An ultrasonic module looks out of a toy robot's head through two round holes. It is pushed in from behind, and this part then keeps it there. Datum: the back of the module's board, level with the undersides of two blocks in the head's corners.
- Board 45 × 20 mm, from 6.5 mm below the datum to 13.5 above. Chips stand 1.6 mm off its back, and a pin block 2.5 mm at the middle of its lower edge.
- The blocks have 1.6 mm pilots, 6 mm deep, for 2 × 8 tapping screws driven from below, at ±26.4 mm and 4 mm ahead of the datum.
- The head's side walls are at ±30 mm; its front wall is 7.2 mm ahead.
- A child may push one of the module's cans, 13 mm off the middle and 3.5 mm above the datum, backward with 50 N.
- Indoors. 150 a year.

The screws sit ahead of the board and the push comes from the front, so the part is a bar that passes behind the board, with ends that reach forward to the screws. It is PLA, printed solid with the bar flat on the bed.

Two ribs rise 9 mm from the bar and touch only the last 3 mm at each end of the board. Between them the bar stands 3 mm back, clear of chips and pin block.

A push on one can puts about 50 × (13 + 21)/42 = 40 N on the nearer rib. If the board bears at the top of the rib's contact face, 7.4 mm above the bar, the foot of 3.25 × 6 mm sees 40 × 7.4/19.5 = 15 MPa. This acts across the layers, so the rib is thickest there and tapers upward. A slope at its tip leads it in behind the board. The 3 mm bar leaves 5 mm of screw in each block.

CAD program (FreeCAD, mm):

```python
"""Sensor keeper. Bar with two ribs that back the ultrasonic board; y = 0 is that board's back, z = 0 the bar's underside, 3 mm below the blocks"""

import FreeCAD as App
import Part
from FreeCAD import Vector

PLAY = 0.25  # a side, between a print and what slides into it
LEAD_IN = 0.4  # the slope at each rib's tip is twice this deep and four times this high
SMALL_CLEAR = 2.4
BODY_W = 69
BODY_D = 74  # the robot's body, front to back; the head's depth follows from it
HEAD_W = 64
HEAD_D = BODY_D - BODY_W + HEAD_W
HEAD_WALL = 2
EYE_PROUD = 4
KEEPER_SCREW_X, KEEPER_SCREW_Y = 26.4, 5.2 - HEAD_D / 2
KEEPER_T, KEEPER_RIB, KEEPER_RIB_H, KEEPER_RELIEF = 3, 3, 12, 3
SONAR_L = 45
SONAR_T = 1.2
CAN_H = 12
SONAR_Y = -HEAD_D / 2 - EYE_PROUD + CAN_H

end_x, clear_x, rib_x = HEAD_W / 2 - HEAD_WALL - 2 * PLAY, SONAR_L / 2 + PLAY, SONAR_L / 2 - KEEPER_RIB
ear_y, screw_y = -HEAD_D / 2 + HEAD_WALL + 2 * PLAY - SONAR_Y - SONAR_T, KEEPER_SCREW_Y - SONAR_Y - SONAR_T
back_y = KEEPER_RELIEF + KEEPER_RIB

plan = [(0, KEEPER_RELIEF), (rib_x, KEEPER_RELIEF), (rib_x, 0), (clear_x, 0), (clear_x, ear_y), (end_x, ear_y), (end_x, back_y), (0, back_y)]
half = Part.Face(Part.makePolygon([Vector(x, y, 0) for x, y in plan + plan[:1]])).extrude(Vector(0, 0, KEEPER_T))
corners = [e for e in half.Edges if e.CenterOfMass.x > end_x - 0.01 and abs(e.CenterOfMass.z - KEEPER_T / 2) < 0.01]
half = half.makeFillet(2, corners)
half = half.cut(Part.makeCylinder(SMALL_CLEAR / 2, KEEPER_T + 2, Vector(KEEPER_SCREW_X, screw_y, -1)))

profile = [(0, KEEPER_T), (back_y, KEEPER_T), (KEEPER_RIB, KEEPER_RIB_H), (2 * LEAD_IN, KEEPER_RIB_H), (0, KEEPER_RIB_H - 4 * LEAD_IN)]
rib = Part.Face(Part.makePolygon([Vector(rib_x, y, z) for y, z in profile + profile[:1]])).extrude(Vector(clear_x - rib_x, 0, 0))
half = half.fuse(rib)

keeper = half.fuse(half.mirror(Vector(0, 0, 0), Vector(1, 0, 0))).removeSplitter()

result = keeper
Part.show(result)
```
